Two joints in a microscope each hold a plate 13 mm away from its support, and one spacer is to serve both.

- Rear panel: four places, each with an M4 screw through the spacer into the tower.
- Stage drive: two places, 44 mm apart, each with an M3 screw. The plate here carries a knob shaft that hangs about 100 mm down, so it must lie parallel to the stage.
- In the stage drive, both plate and support end 5 mm from the screw's axis. The spacer must not stick out, even when it sits off centre.
- Clamping force: up to 2 kN from the M4 screw.
- Dry indoor use, 5 to 40 °C.
- Six go into each microscope, 2,400 a year.

The length is what counts here. If the two spacers of the stage drive differed by 0.1 mm, the knob would hang 0.1 × 100 / 44 = 0.23 mm out of place. Turning from bar gives square ends and equal lengths at little cost, so this is a plain turned tube, 13 mm long, in bare 6061.

The bore is 4.2 mm, to pass the M4 screw. On the M3 screw the tube can therefore sit up to 0.6 mm off centre. With an outside diameter of 8 mm it then reaches 4 + 0.6 = 4.6 mm from the axis, still inside the 5 mm edge.

The end faces are the weakest section, because 0.3 mm chamfers reduce them to a ring from 4.8 to 7.4 mm, or 25 mm². At 2 kN that gives 2000 / 25 = 80 MPa, under a third of what 6061-T6 bears before it yields.

The model, in OpenSCAD:

```openscad
// Spacer.

$fn = 96;

REAR_DEPTH = 13;
DIAMETER = 8;
BORE = 4.2;
CHAMFER = 0.3;

// A tube from z = 0; outer corners and mouths are chamfered.
module round_piece(d, bore, depth, edge) {
    r = d / 2;
    b = bore / 2;
    rotate_extrude()
        polygon([
            [b + edge, 0],
            [r - edge, 0],
            [r, edge],
            [r, depth - edge],
            [r - edge, depth],
            [b + edge, depth],
            [b, depth - edge],
            [b, edge]
        ]);
}

round_piece(DIAMETER, BORE, REAR_DEPTH, CHAMFER);
```
